This is the outer half of a toy robot's left shin. Datum: the ankle axis at the shin's mid-plane, outward positive. The foot has a 7.2 mm bore there in a face 15 mm out; lower down, its side lies 23.7 mm out. The thigh has a 7.2 mm bore in a face 15 mm out, 70 mm above and 16 mm ahead. A link 4 mm thick with a 4.8 mm eye, centred 2 mm inward, hangs 74 mm straight above the ankle. The knee guard's tenon, 12 x 5.8 mm, enters from the front, 50.5 mm up, and is shared with the inner half. Discs of 25 mm with 4 mm pegs cover both pivots. The ankle turns about 4 degrees each way and the knee 10. A child's push on the toe puts about 110 N on this half's ankle pivot. Volume is 150,000 a year.

The shell carries the joints itself, so I make it in ABS with journals moulded in, and no loose pins. Each is 7 mm across, enters its neighbour by 3.4 mm and has a shoulder 0.2 mm clear of it. Less the hole for the disc's peg, its section is about 25 mm², so 110 N shears it at only 4 to 5 MPa. Bending asks more: the boss behind the ankle's journal stands 9 mm off the cheek, and 110 N at the journal's middle, 11 mm from the cheek, bends the boss's root (9.8 mm across, with a 4.1 mm hole) at about 14 MPa, a third of the 40 MPa or so at which ABS yields. The cheek round that root takes the same 1.2 N m and is only 2 mm thick. Even held fast all round at 11 mm from the axis, it would see 3 x 1220 / (π x 4.9 x 2²) x (11² - 4.9²) / (11² + 4.9²), about 40 MPa, which is yield, and the open hem holds it less well than that. The disc glued over it takes a share that I haven't worked out, so I don't count on it: as drawn, the cheek misses. It must be thickened outward to 3.2 mm within 10 mm of the axis, in the 1.4 mm hollow under the disc, with the hole for the disc's peg run on through; the same sum then gives about 16 MPa. It stays the place to watch when the first mouldings are loaded.

A boss ends beside the link, and its spigot crosses the gap, takes the eye and enters the inner half; a screw inside it closes the joint. The cheek over the ankle stays 0.7 mm clear of the foot's side.

Walls are 1.5 mm. Where the hem is open, core and cavity shut against each other on the flank, so the core leans 4.5 degrees there and the wall thickens to about 2 mm. Half of the guard's socket is moulded at the front, and ribs across the seam hold the two halves in line.

The model, in build123d:

```python
"""Left shin outer. X runs to the rear, Y up and Z outward from the shin's mid-plane; the ankle axis lies at X 16, Y 39."""

import cmath
import math
from functools import cache
from build123d import *

def paired(half):
    """A whole outline from its right half."""
    return half + [(-p[0], *p[1:]) for p in half[::-1] if p[0]]


WALL, LIMB_WALL = 1.8, 1.5  # the second for the curved shells of legs and forearms
DRAFT = 1.5
BOSS_DRAFT = 0.6
SHUT_OFF = 3.5  # lean of a window's edge where core and cavity shut on each other
KISS = 0.3  # how far a core runs on past the piece's edge before it shuts on the cavity
SKIRT = 14  # how far the forms run on under the parting
PLAY = 0.2  # on the diameter of every moulded pivot
LEAD_IN = 0.4  # chamfer on spigots, journals, sockets and eyes
SEAM_RIB, SEAM_RIB_DEEP, SEAM_TAB, SEAM_PLAY, SEAM_STAGGER = 1.1, 2.2, 1.8, 0.12, 2.5  # ribs that interlock the walls along a seam
GLUE = 0.1  # round a glued peg
PILOT = 2.1
CLEAR = 2.9
BOSS = 5.6
SPIGOT = 4.6
WELL = 5.4
TUBE = 8.2
SOCKET = 1.2  # depth to which a boss enters the tube that it is screwed to
FLOOR = 1.6  # under a screw's head
LEG_LINK_THICK = 4
LINK_ROOM = LEG_LINK_THICK + 0.4
OUTER, INNER = "outer", "inner"
FRONT = "front"
LEG_X, THIGH_X, LINK_X = 40, 36, 38
KNEE = (0, 109)
ANKLE = (16, 39)
LINK_FOOT = (16, 113)
PIVOT, CAP_PEG = 7, 4  # knee and ankle journals
THIGH_ROWS = {
    OUTER: [(95, -27, 13, 19, 11, 4, 7, 4), (116, -28, 12, 19, 10, 4, 7, 4), (128, -30.5, 14.5, 18, 8, 4, 6, 4), (140, -31, 18, 16.5, 7, 4, 5, 4), (150, -29, 20.5, 14.3, 6, 4, 4, 4),
            (160, -25, 21, 11.8, 5, 4, 3.5, 3.5), (168, -18, 19, 9, 4, 3.5, 3, 3), (175, -8, 15, 6.5, 3, 3, 2, 2)],
    INNER: [(95, -27, 13, 14, 12, 4, 7, 4), (116, -28, 12, 15.5, 12, 4, 8, 4), (128, -30.5, 14.5, 20, 15, 7, 11, 6), (140, -31, 18, 23, 18, 10, 11, 8), (150, -29, 20.5, 18.3, 11, 6, 5, 4),
            (160, -25, 21, 17.5, 7, 3, 4, 2.5), (168, -18, 19, 15.5, 6, 3, 5, 2.5), (175, -8, 15, 12, 4, 3, 4, 3)]}
KNUCKLE = 11.7
SHIN_ROWS = [(22, -19, 45, 26, 12, 7, 9, 8), (40, -19, 45, 26, 12, 7, 9, 8), (46, -18.5, 42, 24, 11, 7, 8, 8), (52, -14, 38.5, 21.7, 9, 7, 6, 7), (59, -10.5, 37.5, 20.8, 8, 7, 6, 7),
             (69, -12, 37.5, 23.2, 11, 10, 8, 8), (79, -16, 37.5, 27.3, 19, 13, 11, 10), (87, -20, 35.5, 28, 26, 14, 12, 11), (95, -21, 31, 22.5, 20, 10, 8, 6),
             (103, -21, 24, 18.6, 7, 4, 3, 3), (110, -21, 22, 18.4, 5, 3, 3, 2.5), (122, -21, 21.5, 18.4, 5, 3, 3, 2.5)]
SHIN_HEM = [(-25, 47), (-7, 40), (3, 33), (8, 26, 6), (24, 26, 6), (29, 33), (38, 40), (50, 43.5)]
SHIN_BRIM = [(50, 119), (11, 119, 2), (9, 115), (4, 119.5, 5), (-9, 118.5, 8), (-11.5, 103), (-17, 95), (-25, 94)]
SHIN_PAD_ROWS = [(50, -15, 6, 10.5, 3, 3, 3, 3), (58, -17.5, 6, 10, 3, 3, 3, 3), (68, -17.5, 6, 8.7, 3, 3, 3, 3), (76, -13, 6, 7.5, 3, 3, 2.5, 2.5)]
SHIN_CALF = [(13, 90), (26, 79), (33, 87), (21, 100), (16, 98)]
SHIN_CUFF = [(-27, 43), (-9, 35), (-3, 45), (-20, 52.5)]
SHIN_YOKE = paired([(10, 105), (12, 108), (12, 123)])  # behind the knee, seen from the rear
SHIN_SCREW = (3, 62)
SHIN_SEAM = [((0, 79.5), 180), ((25, 74), 0), ((20, 93), 0)]
SHIN_CORE_DRAFT = 4.5  # core and cavity shut on the inner flank where the hem is open
KNEE_CHEEK, ANKLE_CHEEK = 18, 26.4
CAP = 25
GUARD_TONGUE = (-6, 6, 86.6, 92.4)
GUARD_TONGUE_END = 15
TOWER_HALF = 15


def moved_in(points, by):
    """The corners of an anticlockwise polygon whose sides are each moved inward by their own distance."""
    lines = []
    for a, b, d in zip(points, points[1:] + points[:1], by):
        way = (b - a) / abs(b - a)
        lines.append((a + 1j * way * d, way))
    return [p + u * ((q - p) * v.conjugate()).imag / (u * v.conjugate()).imag for (p, u), (q, v) in zip(lines[-1:] + lines, lines)]


def rim(outline, less, z):
    """A closed wire at height z, less inside an outline of (x, y) or (x, y, corner radius)."""
    points = [complex(*p[:2]) for p in outline]
    if sum((a.conjugate() * b).imag for a, b in zip(points, points[1:] + points[:1])) < 0:
        return rim(outline[::-1], less, z)
    points, corners, edges = moved_in(points, [less] * len(points)), [], []
    at = lambda p: (p.real, p.imag, z)
    for k, (p, given) in enumerate(zip(points, outline)):
        come, go = p - points[k - 1], points[(k + 1) % len(points)] - p
        turn = cmath.phase(go / come)
        radius = max(given[2] - less * math.copysign(1, turn), 0.3) if len(given) > 2 else 0
        back = min(radius * math.tan(abs(turn) / 2), 0.48 * abs(come), 0.48 * abs(go))
        a, b = p - come / abs(come) * back, p + go / abs(go) * back
        corners.append((a, (a + b) / 2 + (p - (a + b) / 2) * math.cos(turn / 2) / (1 + math.cos(turn / 2)), b))
    for (a, middle, b), following in zip(corners, corners[1:] + corners[:1]):
        if a != b:
            edges.append(Edge.make_three_point_arc(at(a), at(middle), at(b)))
        edges.append(Edge.make_line(at(b), at(following[0])))
    return Wire(edges)


def slab(outline, top=70, base=2 - SKIRT, less=0, draft=DRAFT, at=0, bevel=(0, 0)):
    """A drafted prism that has its outline at height at. A negative draft widens it upward; bevel is (inward, down)."""
    lean = lambda z: less + (z - at) * math.tan(math.radians(draft))
    levels = [(lean(base), base), (lean(top - bevel[1]), top - bevel[1])] + [(lean(top) + bevel[0], top)] * (bevel[1] > 0)
    return Solid.make_loft([rim(outline, d, z) for d, z in levels], ruled=True)


def oblong(x0, x1, y0, y1, radius=0):
    return [(x, y, radius) if radius else (x, y) for x, y in ((x0, y0), (x1, y0), (x1, y1), (x0, y1))]


def post(place, d, start, end, draft=BOSS_DRAFT):
    """A round post or hole along Z, d across at start, that narrows toward end. A negative draft widens it."""
    plane = Plane((*place, start), x_dir=(1, 0, 0), z_dir=(0, 0, end - start))
    high = abs(end - start)
    return Solid.make_cone(d / 2, d / 2 - high * math.tan(math.radians(draft)), high, plane) if draft else Solid.make_cylinder(d / 2, high, plane)


def revolved(profile, place=(0, 0)):
    """A body of revolution about Z, from (radius, z)."""
    points = [(0, 0, profile[0][1]), *((r, 0, z) for r, z in profile), (0, 0, profile[-1][1])]
    return Pos(*place) * Solid.revolve(Face(Wire.make_polygon(points)), 360, Axis.Z)


def peg(place, d, start, end, draft=BOSS_DRAFT):
    """A post with a lead-in at its end."""
    tip = d / 2 - abs(end - start) * math.tan(math.radians(draft))
    return revolved([(d / 2, start), (tip, end - math.copysign(LEAD_IN, end - start)), (tip - LEAD_IN, end)], place)


def funnel(place, d, mouth, way=1, lead=LEAD_IN):
    """The lead-in of a hole that runs from its mouth along way."""
    return post(place, d + 2 * lead + 0.4, mouth - way * 0.2, mouth + way * (lead + 0.2), 45)


def turned(point, centre, angle):
    p = complex(*centre) + (complex(*point) - complex(*centre)) * cmath.rect(1, math.radians(angle))
    return p.real, p.imag


def row_at(rows, y):
    """The row at y, on curves that pass through the given rows and never overshoot them."""
    rates = [[(v - u) / (b[0] - a[0]) for u, v in zip(a, b)] for a, b in zip(rows, rows[1:])]
    slopes = [rates[0], *([2 * p * q / (p + q) if p * q > 0 else 0 for p, q in zip(a, b)] for a, b in zip(rates, rates[1:])), rates[-1]]
    k = sum(r[0] <= y for r in rows[1:-1])
    h = rows[k + 1][0] - rows[k][0]
    t = (y - rows[k][0]) / h
    return [(1 + 2 * t) * (1 - t) ** 2 * a + t * (1 - t) ** 2 * h * p + t * t * (3 - 2 * t) * b + t * t * (t - 1) * h * q for a, b, p, q in zip(rows[k], rows[k + 1], slopes[k], slopes[k + 1])]


def facets(rows, y, draft):
    """The six corners of a half section: foot, flank, chamfer, crown, chamfer, flank, foot."""
    before, (_, x0, x1, high, c0, c1, e0, e1), after = (row_at(rows, y + d) for d in (-1, 0, 1))
    lean0, lean1 = (math.tan(math.radians(draft)) * math.hypot(1, (after[i] - before[i]) / 2) for i in (1, 2))
    return [complex(x1 + lean1 * SKIRT, -SKIRT), complex(x1 - lean1 * (high - e1), high - e1), complex(x1 - lean1 * (high - e1) - c1, high),
            complex(x0 + lean0 * (high - e0) + c0, high), complex(x0 + lean0 * (high - e0), high - e0), complex(x0 - lean0 * SKIRT, -SKIRT)]


def hull(rows, less=0, crisp=(3, 3, 3), draft=3):
    """A smooth half body along Y, less inside the rows (y, x0, x1, height, chamfers along x at x0 and x1, chamfers down at x0 and x1).
    crisp: how flat its flanks, chamfers and crown are, from 1 (round) up."""
    low, high, net = rows[0][0], rows[-1][0], []
    count = round((high - low) / 2)
    for y in (low + (high - low) * k / count for k in range(count + 1)):
        before, shape, after = (facets(rows, y + d, draft) for d in (-2, 0, 2))
        drifts = [(after[n] + after[n + 1] - before[n] - before[n + 1]) / 8 * abs(shape[n + 1] - shape[n]) / (shape[n + 1] - shape[n]) for n in range(5)]
        corners = moved_in(shape, [less * math.hypot(1, drift.imag) for drift in drifts] + [0])
        under = lambda foot, knee: knee + (foot - knee) * min(2 * max(knee.imag, 0.5) / (knee.imag + SKIRT), 0.9)
        corners, line = [under(corners[0], corners[1]), *corners[1:5], under(corners[5], corners[4]), corners[5]], [corners[0]]
        for a, b, n in zip(corners, corners[1:], (*crisp, *crisp[1::-1], 1)):
            line += [a + (b - a) * m / n for m in range(n)]
        line.append(corners[-1])
        for _ in range(2):  # round the corners off
            line = [line[0], *(a + (b - a) * t for a, b in zip(line, line[1:]) for t in (0.25, 0.75)), line[-1]]
        net.append([(p.real, y, p.imag) for p in line])
    skin = Face.make_surface_from_array_of_points(net, 0.15, min_deg=3)
    ends, feet = skin.edges().sort_by(Axis.Y)[::3], skin.edges().sort_by(Axis.Y)[1:3]
    bases = [Edge.make_line(end @ 0, end @ 1) for end in ends]
    return Solid(Shell([skin, *(Face(Wire(edges)) for edges in (*zip(ends, bases), [*feet, *bases]))])).fix()


def below(level=0):
    """All that lies under a flat parting."""
    return Solid.make_box(600, 800, 80, Plane((-300, -300, level - 80)))


def roof(form, place):
    """The height of a form's upper face."""
    return max(p.Z for p, _ in form.find_intersection_points(Axis((*place, -50), (0, 0, 1))))


def panels(skin, outlines, at=15, base=1):
    """What stands of a skin within outlines."""
    return [s for o in outlines for s in (skin & slab(o, at + 28, base, at=at, draft=2)).solids()]


def end_panel(skin, outline, way):
    """What stands of a limb's skin within an outline that is seen from its rear (way 1) or its front (-1)."""
    return (skin & Rot(0, 90 * way, 0) * slab(outline, 70, 5, draft=0)).solids()


def seam_ribs(room, spots, half):
    """Ribs on the wall whose ends stand past the parting, just inside the other half's wall.
    Those of the two halves lie side by side, so that neither wall can slip past the other."""
    ribs = []
    for start, way in spots:
        ray = Vector(1, 0).rotate(Axis.Z, way)
        start = Vector(*start, 0.2) + ray.cross(Vector(0, 0, SEAM_STAGGER if half in (OUTER, FRONT) else -SEAM_STAGGER))
        hit, normal = min((h for h in room.find_intersection_points(Axis(start, ray)) if (h[0] - start).dot(ray) > 0), key=lambda h: (h[0] - start).length)
        wall = Plane((hit.X, hit.Y, 0), x_dir=(normal.X, normal.Y, 0), z_dir=(0, 0, 1))
        plan = lambda out, less=0: oblong(less - SEAM_RIB_DEEP, out, less - SEAM_RIB / 2, SEAM_RIB / 2 - less)
        ribs += [wall * slab(plan(0.7), 45, 0, draft=-0.5), wall * Solid.make_loft([rim(plan(-SEAM_PLAY - LEAD_IN, 0.04), 0, -SEAM_TAB), rim(plan(-SEAM_PLAY), 0, 0)], ruled=True)]
    return ribs


def boss_posts(place, level=0, gap=0, short=0):
    """A screw boss that ends at level, with the spigot that passes a link of thickness gap and enters the other half."""
    return [post(place, BOSS + (gap > 0), level, 60, -BOSS_DRAFT), peg(place, SPIGOT + 0.06, level + 1, level - gap - SOCKET + short, 0.55)]


def web(place, way, level=0, wide=5, long=9):
    """Ties a boss to the wall next to it, so that no thin blade of steel is left between them."""
    return slab([turned((place[0] + x, place[1] + y), place, way) for x, y in oblong(0.5, long, -wide / 2, wide / 2)], 60, level + 0.6, draft=-BOSS_DRAFT, at=level)


def boss_hole(room, place, level=0, gap=0):
    tip = level - gap - SOCKET
    return post(place, PILOT + 0.1, tip - 1, min(roof(room, place) - 0.6, tip + 21), 0.55)


def well(place, level=0):
    """The recess for a screw's head, in a tube that ends at level."""
    return post(place, WELL, level + SOCKET + FLOOR, 60, -BOSS_DRAFT)


def well_tube(place, level=0):
    return post(place, TUBE, level, 60, -BOSS_DRAFT)


def well_holes(place, level=0):
    return [post(place, SPIGOT + PLAY + 0.1, level - 1, level + SOCKET), funnel(place, SPIGOT + PLAY + 0.1, level), post(place, CLEAR, level, level + SOCKET + FLOOR + 0.5, 0)]


@cache
def moulding(forms, *which):
    """A moulded piece: its outside less its inside."""
    outside, inside = forms(*which)
    with BuildPart() as piece:
        add(outside)
        add(inside, mode=Mode.SUBTRACT)
    return piece.part


@cache
def shin_forms(half):
    link = (LINK_X - LEG_X) * (1 if half == OUTER else -1) + LINK_ROOM / 2
    _, wide, low, high = GUARD_TONGUE
    socket, raised = oblong(-27, 0.2 - GUARD_TONGUE_END, low, high), hull(SHIN_ROWS, -0.8)
    knuckle = THIGH_X + THIGH_ROWS[OUTER][0][3] - LEG_X if half == OUTER else LEG_X - THIGH_X + KNUCKLE
    with BuildPart() as outside:
        add(hull(SHIN_ROWS))
        add(hull(SHIN_PAD_ROWS) & slab(oblong(-30, -4, 53.5, 74), 30))
        add([*panels(raised, [SHIN_CALF], 22), *panels(raised, [SHIN_CUFF], 22, -SKIRT + 4), *end_panel(raised, SHIN_YOKE, 1)])
        add(post(ANKLE, CAP + 0.6, ANKLE_CHEEK, 20, -8))
        add(slab(SHIN_HEM + SHIN_BRIM, 35), mode=Mode.INTERSECT)
        add(post(KNEE, CAP + 0.8, KNEE_CHEEK, 30, -10), mode=Mode.SUBTRACT)
        if half == INNER:
            add([well(SHIN_SCREW), well(LINK_FOOT, link)], mode=Mode.SUBTRACT)
    with BuildPart() as room:
        add(hull(SHIN_ROWS, LIMB_WALL, draft=SHIN_CORE_DRAFT))
        add(hull(SHIN_PAD_ROWS, WALL) & slab(oblong(-30, -4, 54 + WALL, 74 - WALL), 30))
        add(post(ANKLE, CAP - 3, ANKLE_CHEEK - WALL - 0.2, 18, -8))
        add(post(KNEE, CAP + 3.6, KNEE_CHEEK - WALL, 30, -10), mode=Mode.SUBTRACT)
        add(slab(SHIN_HEM + SHIN_BRIM, 35, less=-KISS, draft=SHUT_OFF, at=ANKLE_CHEEK), mode=Mode.INTERSECT)  # the core ends just past hem and brim
    with BuildPart() as inside:
        add(room.part)
        add(below())
        add(slab(oblong(14, 30, 110.5, 125), link + 0.4 if half == INNER else 2, draft=5))  # the thigh link shows here
        add(slab(oblong(-26, 1.6 - GUARD_TONGUE_END, low - 1.6, high + 1.6), 20, 0, draft=-BOSS_DRAFT), mode=Mode.SUBTRACT)
        add(slab(socket, wide + GLUE, -1, -GLUE / 2, 1, wide))  # the knee guard's socket, cored out up to the wall
        add([slab(socket, 20, 1, 0.2, 1, wide) & room.part, slab(oblong(-28, -17.6, low, high), wide + GLUE, -1, -GLUE, SHUT_OFF, wide)])
        add([post(KNEE, PIVOT + 3, knuckle + 0.2, 40, -2), peg(KNEE, PIVOT + 0.04, knuckle + 0.7, knuckle - 3.4), post(ANKLE, PIVOT + 2.6, TOWER_HALF + 0.2, 40, -BOSS_DRAFT),
             peg(ANKLE, PIVOT + 0.04, TOWER_HALF + 0.7, TOWER_HALF - 3.4), *seam_ribs(room.part, SHIN_SEAM, half)], mode=Mode.SUBTRACT)
        if half == OUTER:
            add([*boss_posts(SHIN_SCREW), *boss_posts(LINK_FOOT, link, LINK_ROOM), web(LINK_FOOT, 0, 1.6)], mode=Mode.SUBTRACT)
            add([boss_hole(room.part, SHIN_SCREW), boss_hole(room.part, LINK_FOOT, link, LINK_ROOM)])
        else:
            add([well_tube(SHIN_SCREW), well_tube(LINK_FOOT, link), web(LINK_FOOT, 0, link + 0.2, 6.6)], mode=Mode.SUBTRACT)
            add([*well_holes(SHIN_SCREW), *well_holes(LINK_FOOT, link)])
        add([post(p, CAP_PEG + 0.05, cheek + 1, 5, -0.55) for p, cheek in ((KNEE, KNEE_CHEEK), (ANKLE, ANKLE_CHEEK))])
    return outside.part, inside.part


result = moulding(shin_forms, OUTER)
```
